A cylinder's rod end sits in the middle of a 16 mm pin, between two link plates. Something must keep it there, one piece on each side.

Measured along the pin from the middle plane, the rod end's inner ring reaches 10.5 mm and its end face is 22 mm across. The link plate's inner face is at 27.5 mm. Flush in that face is the end of a bush, 18 mm outside, in which the pin turns.

The cylinder leans by up to 5° as it works, about an axis parallel to the pin, so the ring must not be squeezed. Side forces along the pin are small and come only from fitting errors. The surroundings are dusty and indoors, and the parts see no paint. Quantity: 40 a year.

The gap is 17 mm. I make the ring 16.4 mm long, which leaves 0.3 mm at each end, so the rod end is located but never clamped.

The outside diameter is 22 mm. It matches the rod end's face, and it reaches past the 18 mm bush to bear on the steel plate, so it can't push the bush out. The bore is 16.5 mm. It hangs loosely on the pin and needs no fit, and the wall is still 2.75 mm.

With hardly any load, machining time matters more than strength. Free-cutting steel turns and parts off quickly, and zinc plating keeps rust away from the pin. Chamfers of 0.3 mm take off the burrs and leave wide end faces.

CAD program (FreeCAD, mm):

```python
"""Rod spacer. Z runs along the pin; z = 0 is the end next to the rod end, 10.8 mm from the middle plane."""

import FreeCAD as App
import Part
from FreeCAD import Vector

LEAD_IN = 0.5
COLUMN_W = 75
HALF = COLUMN_W / 2
LINK_OUT = HALF
LEVER_T = 10
PIN_D = 16
ROD_END_W = 21
ROD_SPACER_D, ROD_SPACER_L = 22, LINK_OUT - LEVER_T - ROD_END_W / 2 - 0.6


def ring(d, bore, length, lead=LEAD_IN):
    part = Part.makeCylinder(d / 2, length).cut(Part.makeCylinder(bore / 2, length + 2, Vector(0, 0, -1)))
    rims = [e for e in part.Edges if isinstance(e.Curve, Part.Circle)]
    return part.makeChamfer(lead, rims)


def make_rod_spacer():
    return ring(ROD_SPACER_D, PIN_D + 0.5, ROD_SPACER_L, 0.3)


result = make_rod_spacer()
Part.show(result)
```
